Two of these per station, 8,000 a year, hold the lower edge of a car charger's front plate to the box behind it. The plate must come off for service with two screws, none of them visible from the front. The same path earths the plate.

Sizes are in mm: y up from the plate's lower edge, z back from the plate's rear face, x from the screw.

- **Plate:** 2 mm aluminium 5052, rear face at z = 0. Nothing may pierce or mark its front.
- **Box:** its steel floor has its underside at y = 12, flat for 10 all round the screw. An M4 nut sits in it at z = 24, and the screw comes from below. Head and washer take 3 in height.
- **Room:** a cable gland under the floor can reach to z = 34. The box's cover begins at y = 14.5, 6.5 behind the plate, and comes within 4 of it at y = 34.

Plate and brackets weigh 0.5 kg, so each bears about 2.5 N, besides knocks on the front. Outdoors, -25 to 40 °C.

An L of sheet does the job: one leg lies on the plate's back, the other under the floor. I use 2 mm aluminium 5052-H32, because it spot welds to the plate of the same alloy and leaves the front unpierced. A common domed electrode would dent the front, so a broad flat one bears there, and any trace is sanded flush before the powder coat. It is laser cut and bent once, at an inner radius of 2 mm.

The upright leg ends at y = 34. Above the bend's outer radius that leaves 20 mm of flat lap, 60 mm wide, for the welds. At 2 mm thick it stays at least 2 mm clear of the cover.

The lower leg lies at y = 10 to 12, against the floor. With 3 mm for washer and head, the screw ends at y = 7, so the plate's lower edge hides it. The leg reaches z = 32, which leaves 5.3 mm of metal behind the hole and still clears the gland.

The hole is 5.4 mm for an M4 screw. Its 0.7 mm of play each way takes up errors of bending and welding. The face under the screw is masked from the powder coat, so that a toothed washer can earth the plate.

CAD program (build123d, mm):

```python
"""Foot angle. Screws the front plate to the body's floor from below.

Here z runs forward, and the plate's rear face is at z = 108: the brief's z is 108 less this one. x and y are the brief's.
"""

from build123d import *

DEPTH = 110
ALU = 2
FLOOR_Y = 12
M4_WIDE = 5.4  # for screws into bent and welded walls
PLATE_Z = DEPTH - ALU
BRACKET_W = 60
ANGLE_H = 24
ANGLE_D = 32
ANGLE_HOLE_Z = 84


def folded(corners, t, r=None):
    """Section of a bent sheet whose middle line has these corners."""
    points, r = [Vector(p) for p in corners], r or t
    ways = [(b - a).normalized() for a, b in zip(points, points[1:])]
    turns = list(zip(ways[:1] + ways, ways + ways[-1:]))
    sides = {side: [p + Vector(-u.Y - v.Y, u.X + v.X) * (side * t / 2 / (1 + u.dot(v))) for p, (u, v) in zip(points, turns)] for side in (1, -1)}
    with BuildSketch() as section:
        Polygon(*sides[1], *sides[-1][::-1], align=None)
        for side, edge in sides.items():
            for corner, (u, v) in zip(edge[1:-1], turns[1:-1]):
                fillet(section.vertices().sort_by_distance(corner)[0], r if side * u.cross(v).Z > 0 else r + t)
    return section.sketch


def holes(plane, deep, *groups):
    """Through holes in a wall, each group a diameter and its places."""
    with BuildSketch(plane) as circles:
        for d, places in groups:
            with Locations(*places):
                Circle(d / 2)
    extrude(circles.sketch, deep, mode=Mode.SUBTRACT)


y, z = FLOOR_Y - ALU / 2, PLATE_Z - ALU / 2
with BuildPart() as angle:
    with BuildSketch(Plane.YZ):
        add(folded([(y, PLATE_Z - ANGLE_D), (y, z), (FLOOR_Y - ALU + ANGLE_H, z)], ALU))
    extrude(amount=BRACKET_W / 2, both=True)
    holes(Plane.XZ.offset(-FLOOR_Y), ALU, (M4_WIDE, [(0, ANGLE_HOLE_Z)]))

result = angle.part
```
